Upper of a toy robot's foot; one design serves left and right. Datum: middle of the foot on the floor; x across, y backward, z up.
- The leg turns on a 3 mm pin across the foot at y 8, z 25.1.
- A levelling strip turns on a second pin at y −6, z 25.1. That pin has a 2.5 mm knurled tail, 17 mm long, held by this part. The strip runs 9.1 to 10.6 mm from the middle, on one side or the other, and can push with 300 N before it buckles.
- Round ankle guards of the leg, 10 mm in radius, come down on both sides from 13 mm outward. Bosses round the ankle pin, 6 mm across, reach in to 8.45 mm. The guards are centred 3.5 mm ahead of the ankle pin and 1.2 mm above it, and rock 9° each way.
- The sole closes the part at z 2.6. It has posts with 4.05 mm sockets at x ±14.5, y 2, topping out at z 6, and a toe lip 27 mm wide that rises to z 9.6. Its wheel brackets are 12.7 mm wide and rise to z 18.6 near y −21 and y 27.
- 400,000 a year.

Everything hangs on a narrow hump between the ankle guards. The hump is 16.4 mm wide, which leaves about 0.25 mm to the pin's boss on each side, and the shoe is scooped out beside it for the guards' swing. The shell is black ABS, 1.2 mm thick and 1.4 mm in the hump, moulded as an open-bottomed hull over the wheel brackets.

The ankle hole is 3.1 mm, so the leg turns freely. The strip's pin is pressed into 2.46 mm holes.

A 1.4 mm wall would be crushed by the strip, so pillars thicken both walls there to 3.55 mm. The nearer one carries about 360 N, as the strip stands outside it: 360/(2.46 × 3.55) = 41 MPa. That is about the yield strength of ABS, so the hole may give before the strip buckles, and it needs a test.

Pillars and lead-ins are the same on both sides, so one mould serves both feet. A slide from each side forms the holes. Two bosses with spigots take the sole's screws.

The model, in CadQuery:

```python
"""Shoe."""

import math
import cadquery as cq

WALL = 1.4
SHOE_WALL = 1.2
CORNER = WALL / 2  # inside, where two walls meet
LIMB_SCREW = (2.3, 6, 1.8, 4.8, 3.8, 4.9)
SPIGOT = 1.4
LEAD_IN = 0.3  # on spigots, bores and pins
HIP = (8, 116)
CRANK = (3, 91)
THROW = 4
LEG_LENGTH = 92
ANKLE = (HIP[0], HIP[1] - LEG_LENGTH)
LEVEL_OFFSET = -14  # the levelling link hangs so far in front of the hip
LEVEL_PIVOT = (HIP[0] + LEVEL_OFFSET, HIP[1])
FOOT_X = 34
CRANK_REACH = math.dist(HIP, CRANK)
STRIDE = math.degrees(math.atan2(THROW, CRANK_REACH))
ANKLE_HEIGHT = HIP[1] - LEG_LENGTH * math.cos(math.radians(STRIDE))
LINK_X = (23.4, 24.9)
FLOAT = 0.15
PIN_PLAY = 0.1
PRESS = 0.04
LINK_PIN = (2.5, 17, 3.2, LINK_X[1] - LINK_X[0] + 2 * FLOAT, 4.4, 1)
ANKLE_PIN = (3, 30)
SOLE_TOP = 2.6
SHOE = ((1, -37.9, 34, 22, 0.63), (8, -37.2, 33.6, 21.7, 0.63), (14, -34.6, 32.7, 20.5, 0.64), (19, -29.6, 31, 18.2, 0.65), (23, -22.8, 27.8, 14.8, 0.65), (26.4, -13, 20.5, 8.4, 0.62))
RAND, RAND_LINE = 0.8, [(-46, -2), (-46, 23.4), [(-25, 22.8), (-19.5, 20), (-15.6, 16), (-13.4, 14)], (-12, 10.2), (20, 10.2), (25, 17.5), (40, 19), (40, -2)]
INSTEP, VAMP_LINE = 0.7, [(-47, -3), (-47, 27.6), [(-19, 25.6), (-16.4, 23.8), (-14.2, 21.2), (-11.6, 18.8)], (-6, 17.4), (15, 17.4), (19, 29), (41, 29), (41, -3)]  # the instep lies so far under the vamp
SCOOP = [(-12.6, 34), (-11.4, 21), (-8.4, 14.8), (-3, 13.4), (13, 13.4), (19, 17), (24.6, 34)]
HUMP, HUMP_HALF = [(-11, 17), (-10.8, 24.6), (-6.4, 29.4), (10, 29.4), (12.4, 26.8), (13.6, 17)], 8.2
LINK_SEAT = (5.4, FOOT_X - LINK_X[1] - FLOAT, 2.9)  # the hump's walls are thickened for the link pin: from, to, radius
TOE_LIP = (13.5, 9.6)  # half width, top
SOLE_SCREWS, SOLE_JOINT = [(14.5, 2), (-14.5, 2)], 6


def turned(point, angle, about=(0, 0)):
    c, s, u, v = math.cos(math.radians(angle)), math.sin(math.radians(angle)), point[0] - about[0], point[1] - about[1]
    return (about[0] + u * c - v * s, about[1] + u * s + v * c)


def pair(body):
    return body.mirror("YZ", union=True)


def eased(rows, grow=0.0):
    """Rows at even steps on curves that never overshoot the given ones, moved out by grow (in, if it is negative)."""
    steps = [math.hypot(b[0] - a[0], max(abs(q - p) for p, q in zip(a[1:4], b[1:4]))) for a, b in zip(rows, rows[1:])]
    rates = [[(q - p) / h for p, q in zip(a, b)] for a, b, h in zip(rows, rows[1:], steps)]
    slopes = [rates[0], *([2 * p * q / (p + q) if p * q > 0 else 0 for p, q in zip(a, b)] for a, b in zip(rates, rates[1:])), rates[-1]]
    starts = [sum(steps[:k]) for k in range(len(steps) + 1)]
    count, out = 2 * len(rows) - 1 if len(rows) > 3 else 3, []

    def at(s):
        k = min(sum(s >= x for x in starts[1:]), len(steps) - 1)
        t, h = (s - starts[k]) / steps[k], steps[k]
        return [(1 + 2 * t) * (1 - t) ** 2 * a + t * (1 - t) ** 2 * h * p + t * t * (3 - 2 * t) * b + t * t * (t - 1) * h * q for a, b, p, q in zip(rows[k], rows[k + 1], slopes[k], slopes[k + 1])]

    for i in range(count):
        s = starts[-1] * i / (count - 1)
        row, before, after = at(s), at(max(s - 2, 0)), at(min(s + 2, starts[-1]))
        tilts = [math.atan2(way * (after[j] - before[j]), after[0] - before[0]) for j, way in ((1, -1), (2, 1), (3, 1))]
        rise = -sum(math.sin(t) ** 3 for t in tilts) / (sum(math.sin(t) ** 2 for t in tilts) + 0.05)
        end = (2 * i / (count - 1) - 1) ** (5 if count > 3 else 1)
        rise += abs(end) * (math.copysign(1, end) - rise)
        wider = [grow * (1 + rise * math.sin(t)) / math.cos(t) for t in tilts]
        out.append((row[0] + grow * rise, row[1] - wider[0], row[2] + wider[1], row[3] + wider[2], row[4]))
    return out


def arch(u0, u1, depth, full):
    """Poles of the curve over a row, from u1 to u0."""
    mid, half = (u0 + u1) / 2, (u1 - u0) / 2
    side = [(half, 0), (half, full * depth), (full * half, depth)]
    return [(mid + u, w) for u, w in side] + [(mid - u, w) for u, w in side[::-1]]


def points_of(outline):
    return [p for stroke in outline for p in (stroke if isinstance(stroke, list) else [stroke])]


def inset(points, by):
    """The corners of an outline, moved inward."""
    ring = [cq.Vector(*p) for p in points]
    way = math.copysign(1, sum(a.cross(b).z for a, b in zip(ring, ring[1:] + ring[:1])))
    inward = [cq.Vector(0, 0, way).cross(b - a).normalized() for a, b in zip(ring, ring[1:] + ring[:1])]
    moved = [p + (m + n) * (by / (1 + m.dot(n))) for p, m, n in zip(ring, inward[-1:] + inward, inward)]
    return [(p.x, p.y) for p in moved]


def wire(outline, points):
    """The outline's lines and curves, drawn through these points."""
    edges, k = [], 0
    for stroke in outline:
        n = len(stroke) if isinstance(stroke, list) else 1
        if n > 1:
            edges.append(cq.Edge.makeSpline(points[k : k + n], parameters=[float(i) for i in range(n)]))
        k += n
        edges.append(cq.Edge.makeLine(points[k - 1], points[k % len(points)]))
    return cq.Wire.assembleEdges(edges)


def stack(outline, *levels, plane="XY"):
    """An outline drawn at several levels (w, inset), joined by straight faces."""
    wires = [wire(outline, [cq.Vector(*p, w) for p in inset(points_of(outline), by)]) for w, by in levels]
    return cq.Workplane(obj=cq.Solid.makeLoft(wires, True).moved(cq.Location(cq.Plane.named(plane))))


def prism(outline, w0, w1, draft):
    """The outline at w0, drawn out to w1. It narrows on the way, or widens if the draft is negative."""
    return stack(outline, (w0, 0), (w1, abs(w1 - w0) * math.tan(math.radians(draft))))


def box(u0, u1, v0, v1):
    return [(u0, v0), (u1, v0), (u1, v1), (u0, v1)]


def post(at, w0, w1, d, draft):
    """A round of diameter d at w0, drawn out to w1. It narrows on the way, or widens if the draft is negative."""
    place, length = cq.Plane((*at, w0), (0.6, 0.8, 0), (0, 0, 1)), w1 - w0
    cone = cq.Solid.makeCone(d / 2, d / 2 - length * math.tan(math.radians(draft)), length)
    return cq.Workplane(obj=cone.moved(cq.Location(place)))


def lathe(outline, origin, way, out):
    """An outline of (along, radius), turned about an axis. Its ends are closed to the axis."""
    points = [(outline[0][0], 0), *outline, (outline[-1][0], 0)]
    plane = cq.Plane(origin, out, cq.Vector(*out).cross(cq.Vector(*way)))
    return cq.Workplane(plane).polyline([(r, s) for s, r in points]).close().revolve(360, (0, 0, 0), (0, 1, 0))


def bore(at, x0, x1, d, lead=LEAD_IN):
    """A hole of diameter d from its mouth at x0, where it has a lead-in, to x1."""
    return lathe([(-0.5, d / 2 + lead + 0.5), (lead, d / 2), (abs(x1 - x0), d / 2)], (x0, *at), (x1 - x0, 0, 0), (0, 0.6, 0.8))


def ring(z, toe, heel, half, full):
    """A closed curve of four cubic spans."""
    poles = arch(toe, heel, half, full)
    p = [cq.Vector(x, y, z) for y, x in poles[:-1] + [(y, -x) for y, x in poles[-2::-1]]]
    points = [p[0], *((p[k] + p[k + 1]) * 0.5 for k in (2, 4, 6)), p[9]]
    tangents = [(p[1] - p[0]) * 3, *((p[k + 1] - p[k]) * 1.5 for k in (2, 4, 6)), (p[9] - p[8]) * 3]
    return cq.Wire.assembleEdges([cq.Edge.makeSpline(points, tangents=tangents, parameters=[0.0, 1.0, 2.0, 3.0, 4.0], scale=False)])


def last(grow=0.0):
    """The shoe's form, lofted through level rings."""
    return cq.Workplane(obj=cq.Solid.makeLoft([ring(*row) for row in eased(SHOE, grow)]))


def across_foot(outline, x0, x1, inward=0.0):
    """An outline (y, z), drawn out across the foot."""
    return stack(outline, (x0, inward), (x1, inward), plane="YZ")


def upright(half, grow=0.0):
    """A slab through the middle of the foot, with draft."""
    return prism(box(-half - grow - 0.1, half + grow + 0.1, -50, 50), 10, 40, 0.6)


def scoops(wall=0.0):
    """The shoe falls back on both sides, where the leg's ankle guards come down."""
    scoop = across_foot(inset(SCOOP, -wall), 0, 30).cut(upright(HUMP_HALF, -wall))
    return pair(scoop.faces("<X").edges().filter(lambda edge: edge.Center().z < SCOOP[0][1] - 1).fillet(CORNER + wall))


def toe_arch(gap=0.0):
    half, top = TOE_LIP
    side = [(half + gap, SOLE_TOP), (0.9 * half + gap, 0.56 * top + gap), (0.6 * half + gap, 0.88 * top + gap)]
    outline = [(-half - gap - 0.3, -1), [(-u, v) for u, v in side] + [(0, top + gap)] + side[::-1], (half + gap + 0.3, -1)]
    return stack(outline, (25, 0), (46, 0), plane="XZ")


def shoe_skin():
    return (
        last(-INSTEP)
        .union(last().intersect(across_foot(VAMP_LINE, -31, 31)))
        .union(last(RAND).intersect(across_foot(RAND_LINE, -30, 30)))
        .union(across_foot(HUMP, -12, 12).intersect(upright(HUMP_HALF, 1)))
        .cut(scoops())
    )


def boss(at, screw, joint=0.0, reach=45):
    return post(at, joint, reach, screw[3], -0.6)


def spigot(at, screw, joint=0.0):
    r = screw[4] / 2
    return lathe([(-0.5, r), (SPIGOT - LEAD_IN, r - 0.03), (SPIGOT, r - LEAD_IN)], (*at, joint), (0, 0, -1), (0.6, 0.8, 0))


def pilot(at, screw, start, end):
    return post(at, start - 0.5, end, screw[2] + 0.06, 0.6)


def rib(u0, u1, v0, v1, start=-4.0, reach=45):
    """A rib that thickens toward the wall it stands on."""
    return prism(box(u0, u1, v0, v1), start, reach, -0.55)


def cross_hole(at, d, x0=-12, x1=12):
    return cq.Workplane(cq.Plane((x0, *at), (0, 0.6, 0.8), (1, 0, 0))).circle(d / 2).extrude(x1 - x0)


def touches(edge, body):
    middle = cq.Vertex.makeVertex(*edge.positionAt(0.5).toTuple())
    return min(shell.distance(middle) for shell in body.val().Shells()) < 0.001


def scooped(form):
    """A room in the shoe, less the scoops, whose walls meet it in a round."""
    walls = scoops(WALL)
    return form.cut(walls).edges().filter(lambda edge: touches(edge, walls) and touches(edge, form)).fillet(CORNER)


def shoe_room():
    toe_to_heel = eased(SHOE, -SHOE_WALL)
    vamp = cq.Workplane(obj=cq.Solid.makeLoft([ring(z - 2.5 * (k == 0), *rest) for k, (z, *rest) in enumerate(toe_to_heel)]))
    hump = across_foot(inset(HUMP, WALL), -12, 12).intersect(upright(HUMP_HALF, -WALL))
    return (
        scooped(last(-INSTEP - SHOE_WALL))
        .union(scooped(vamp).intersect(across_foot(VAMP_LINE, -31, 31, WALL)))
        .union(last(RAND - SHOE_WALL - 0.1).intersect(across_foot(RAND_LINE, -30, 30, WALL)))
        .union(hump.edges().filter(lambda edge: edge.Center().z > HUMP[0][1] + 2).fillet(CORNER))
    )


def link_seats():
    """Pillars in the hump's two walls, with draft both ways."""
    (inner, outer, r), y = LINK_SEAT, LEVEL_PIVOT[0]
    arched = [(y - r - 0.2, SCOOP[3][1] - 0.8), [turned((y + r, ANKLE_HEIGHT), a, (y, ANKLE_HEIGHT)) for a in (176, 135, 90, 45, 4)], (y + r + 0.2, SCOOP[3][1] - 0.8)]
    outside = across_foot(arched, HUMP_HALF - 0.7, outer + 1).intersect(prism(box(-outer - 0.12, outer + 0.12, -50, 50), ANKLE_HEIGHT - 13, 40, 0.55))
    return pair(outside), pair(rib(inner, HUMP_HALF, y - r - 2, y + r, start=ANKLE_HEIGHT - r - 0.5))


def shoe_holes():
    return [cross_hole((ANKLE[0], ANKLE_HEIGHT), ANKLE_PIN[0] + PIN_PLAY), cross_hole((LEVEL_PIVOT[0], ANKLE_HEIGHT), LINK_PIN[0] - PRESS)]


def shoe_lead_ins():
    """At the mouths of the two holes, on one side."""
    return [bore((y, ANKLE_HEIGHT), x, x - 1, d - 0.1, 0.25) for y, x, d in [(ANKLE[0], HUMP_HALF - 0.05, ANKLE_PIN[0] + PIN_PLAY), (LEVEL_PIVOT[0], LINK_SEAT[1], LINK_PIN[0] - PRESS)]]


outside, inside = link_seats()
room = shoe_room()
for at in SOLE_SCREWS:
    room = room.cut(boss(at, LIMB_SCREW, SOLE_JOINT))
room = room.cut(inside)

shoe = shoe_skin().union(outside).cut(room)
shoe = shoe.cut(cq.Workplane("XY", origin=(0, 0, SOLE_TOP)).rect(120, 120).extrude(-10))
for at in SOLE_SCREWS:
    shoe = shoe.union(spigot(at, LIMB_SCREW, SOLE_JOINT))
shoe = shoe.cut(toe_arch(0.15))
for at in SOLE_SCREWS:
    shoe = shoe.cut(pilot(at, LIMB_SCREW, SOLE_JOINT - SPIGOT, 11.6))
for hole in shoe_holes() + [pair(lead_in) for lead_in in shoe_lead_ins()]:
    shoe = shoe.cut(hole)

result = shoe
```
